- The horizontal tail fin that drives an orca-shaped robot; it should look like a whale's.
- Datum: hinge axis, x aft.
- Bolts to a metal tongue 28 mm wide and 8 mm thick, centred on the hinge's height, from x 17 to 48. The tongue has four through M4 threads at x 25 and 41, 8 mm either side of the middle.
- The tail's fixed end is 41 mm wide and rounded within 13.5 mm of the hinge axis. The fin turns 40 degrees each way around it.
- Drive torque: 1.2 N m continuous, 3.7 N m peak. The water meets the fin at up to 1.2 m/s, broadside at worst.
- Width limit 500 mm. Used in lakes and the sea.
- 30 needed each year.

The continuous torque limits the area. A 260 mm span gives 0.0154 m², centred about 60 mm behind the hinge. Broadside at 1.2 m/s it feels ½ × 1000 × 1.2 × 1.2² × 0.0154 = 13 N, or 0.8 N m, which leaves a third of the 1.2 N m free.

The swept foil is 24 mm thick at the root, enough to enclose the tongue. It is printed solid in PA12, which is close to water in density and so barely changes the trim.

A hollow of 15.2 mm radius clears the tail's end by about 1.7 mm. The tongue slides into a pocket from the front, and four screws enter from below with 2.4 mm of plastic under their heads. At 3.7 N m the two rows, 16 mm apart, carry 3700 / 16 / 2 = 116 N per screw.

The model, in CadQuery:

```python
"""Flukes."""

import math
import cadquery as cq

FLUKE_X = 242
STOCK = ((-26, 59, -59, 51, 0, 2.3), (-13, 64, -64, 54, 0, 2.3), (0, 65, -65, 55, 0, 2.3), (30, 62, -62, 52, 0, 2.3), (65, 56, -56, 47, 0, 2.3),
         (100, 49, -49, 42, 0, 2.6), (150, 38, -38, 34, 0, 2.6), (200, 25, -25, 26, 0, 2.6), (230, 17, -17, 22, 0, 2.8), (246, 12, -12, 20, 0, 3),
         (251, 9, -9, 19, 0, 3), (255, 3, -3, 17, 0, 3))
FLUKE = ((0, -4, 78, 24), (12, -1, 83, 23), (30, 12, 91, 18), (60, 28, 95, 13), (90, 50, 100, 9), (112, 74, 107, 6), (125, 95, 113, 4), (130, 108, 115, 2))
RUNNING_GAP = 2
FLUKE_SEAT, FLUKE_NOSE = 15.2, 9  # hollow in the flukes' root round the end of the stock, and where the root begins
SINK_D = 6.4
TONGUE_THICK, TONGUE_WIDE, TONGUE_X, TONGUE_BOLTS_X, TONGUE_BOLTS_Y, FLUKE_GRIP = 8, 28, (17, 48), (25, 41), 8, 2.4
CLEARANCE = {2: 2.4, 2.5: 2.9, 3: 3.4, 4: 4.5}
SIDES = (-1, 1)  # left, right


def row(table, at):
    """The sizes of a table at any place, on curves that never overshoot its rows."""
    k = min(max(sum(r[0] <= at for r in table) - 1, 0), len(table) - 2)

    def rate(j, c):
        return (table[j + 1][c] - table[j][c]) / (table[j + 1][0] - table[j][0])

    def slope(j, c):
        if j in (0, len(table) - 1):
            return rate(min(j, len(table) - 2), c)
        before, after, u, v = rate(j - 1, c), rate(j, c), table[j][0] - table[j - 1][0], table[j + 1][0] - table[j][0]
        return 3 * (u + v) / ((2 * v + u) / before + (v + 2 * u) / after) if before * after > 0 else 0

    step = table[k + 1][0] - table[k][0]
    t = (at - table[k][0]) / step
    return [(1 + 2 * t) * (1 - t) ** 2 * table[k][c] + t * (1 - t) ** 2 * step * slope(k, c) + t * t * (3 - 2 * t) * table[k + 1][c] + t * t * (t - 1) * step * slope(k + 1, c)
            for c in range(1, len(table[0]))]


def stations(table, start, end, count):
    """Places for the sections of a loft, evenly spaced along its outline."""
    step = (end - start) / 400
    sizes, run = [row(table, start + step * k)[:3] for k in range(401)], [0]
    for a, b in zip(sizes, sizes[1:]):
        run.append(run[-1] + math.hypot(step, max(abs(v - u) for u, v in zip(a, b))))
    lengths = [run[-1] * k / count for k in range(1, count)]
    spots = [(sum(r <= s for r in run) - 1, s) for s in lengths]
    return [start, *(start + step * (i + (s - run[i]) / (run[i + 1] - run[i])) for i, s in spots), end]


def foil(table, at, side):
    """A symmetric four-digit foil with a blunt trailing edge."""
    front, back, thick = row(table, at)
    edge = min(0.6, thick / 4)
    shares = [(1 - math.cos(math.pi * k / 9)) / 2 for k in range(8)] + [1]
    half = [(front + (back - front) * u, (thick - 0.6 * edge) * 5 * (0.2969 * u ** 0.5 - 0.126 * u - 0.3516 * u ** 2 + 0.2843 * u ** 3 - 0.1036 * u ** 4) + edge * u) for u in shares]
    points = [cq.Vector(x, side * at, h) for x, h in half[::-1]] + [cq.Vector(x, side * at, -h) for x, h in half[1:]]
    return cq.Wire.assembleEdges([
        cq.Edge.makeSpline(points, parameters=list(range(len(points)))),
        cq.Edge.makeLine(points[-1], points[0]),
    ])


def wing(table, count=12):
    """A loft from tip to tip."""
    spots = stations(table, table[0][0], table[-1][0], count)
    return cq.Solid.makeLoft([foil(table, s, -1) for s in spots[:0:-1]] + [foil(table, s, 1) for s in spots])


FLUKE_SCREWS = [(x, side * TONGUE_BOLTS_Y) for x in TONGUE_BOLTS_X for side in SIDES]

fork = row(STOCK, FLUKE_X)[2] + RUNNING_GAP
seat = (
    cq.Workplane("XZ")
    .circle(FLUKE_SEAT)
    .extrude(fork, both=True)
    .union(cq.Workplane("XY").box(2 * FLUKE_NOSE, 2 * fork, 4 * FLUKE_SEAT))
)
pocket = (
    cq.Workplane("XY", origin=(0, 0, -TONGUE_THICK / 2))
    .box(TONGUE_X[1] + 0.5, TONGUE_WIDE + 0.4, TONGUE_THICK + 0.3, centered=(False, True, False))
)
screw_seats = cq.Workplane("XY", origin=(0, 0, -TONGUE_THICK / 2 - FLUKE_GRIP))
heads = screw_seats.pushPoints(FLUKE_SCREWS).circle((SINK_D + 2) / 2).extrude(-10)
shanks = (
    screw_seats.workplane(offset=-1)
    .pushPoints(FLUKE_SCREWS)
    .circle(CLEARANCE[4] / 2)
    .extrude(FLUKE_GRIP + 2)
)

result = (
    cq.Workplane(obj=wing(FLUKE, 11))
    .cut(seat)
    .cut(pocket)
    .cut(heads)
    .cut(shanks)
)
```
